Three of these space a brake's magnet from the motor's end shield; turning them sets the air gap. Zero is the shield's face.

- An M5 screw runs through the magnet and the part into the shield. It is secured with thread lock and pulls with 2 kN at most.
- The magnet's face lies at 12.9 mm. Its hole is 8.5 mm wide for the first 2.5 mm, then M8x1 to a depth of 14 mm. As linings wear, the magnet must come up to 1.9 mm closer.
- The armature, a mild steel plate with 8.4 mm holes, slides on the part between 8 and 12.9 mm, and up to 1.9 mm nearer the shield as linings wear. It pushes sideways with up to 70 N.
- A disc of 40 mm radius spins beside it; the part's axis is on radius 47.5.
- A spanner reaches it from the side, between 0 and 6 mm.

Thirty thousand a year, in a dry, dusty place.

Spacer, adjuster and guide can be one turned piece. I make it from 10 mm hexagon bar in free-cutting steel, which saves milling the flats, and zinc-coat it.

The hexagon is 4 mm high and stands on the shield. Its corners reach 5.8 mm from the axis and clear the spinning disc by 1.7 mm. Next come 9 mm of plain 8 mm shank, so the armature never rubs on thread, and then 10 mm of M8x1. With a new brake about 7 mm of it engages. As the magnet moves closer, the plain shank enters the wide mouth of its hole.

One turn moves the magnet 1 mm, so a twelfth of a turn sets 0.08 mm.

The 5.3 mm bore clears the screw but leaves only 0.7 mm of wall under the thread, a ring of 14 mm². At 2 kN that is about 143 MPa, which the steel bears; a fully tightened M5 screw would be too much.

The model, in FreeCAD:

```python
"""Setting sleeve. Screws into the magnet (M8x1), stands on the shield, sets the gap and guides the armature."""

import math

import FreeCAD as App
import Part
from FreeCAD import Vector

SLEEVE_FLATS = 10
SLEEVE_HEAD = 4
SLEEVE_L = 23
SLEEVE_BORE = 5.3

corner = SLEEVE_FLATS / 2 / math.cos(math.radians(30))
points = [
    Vector(corner * math.cos(math.radians(a)), corner * math.sin(math.radians(a)), 0)
    for a in range(0, 360, 60)
]
head = Part.Face(Part.makePolygon(points + points[:1])).extrude(Vector(0, 0, SLEEVE_HEAD))

shank = Part.makeCylinder(4, SLEEVE_L - 0.7)
tip = Part.makeCone(4, 3.3, 0.7, Vector(0, 0, SLEEVE_L - 0.7))
bore = Part.makeCylinder(SLEEVE_BORE / 2, SLEEVE_L + 2, Vector(0, 0, -1))

sleeve = head.multiFuse([shank, tip]).cut(bore).removeSplitter()

result = sleeve
Part.show(result)
```
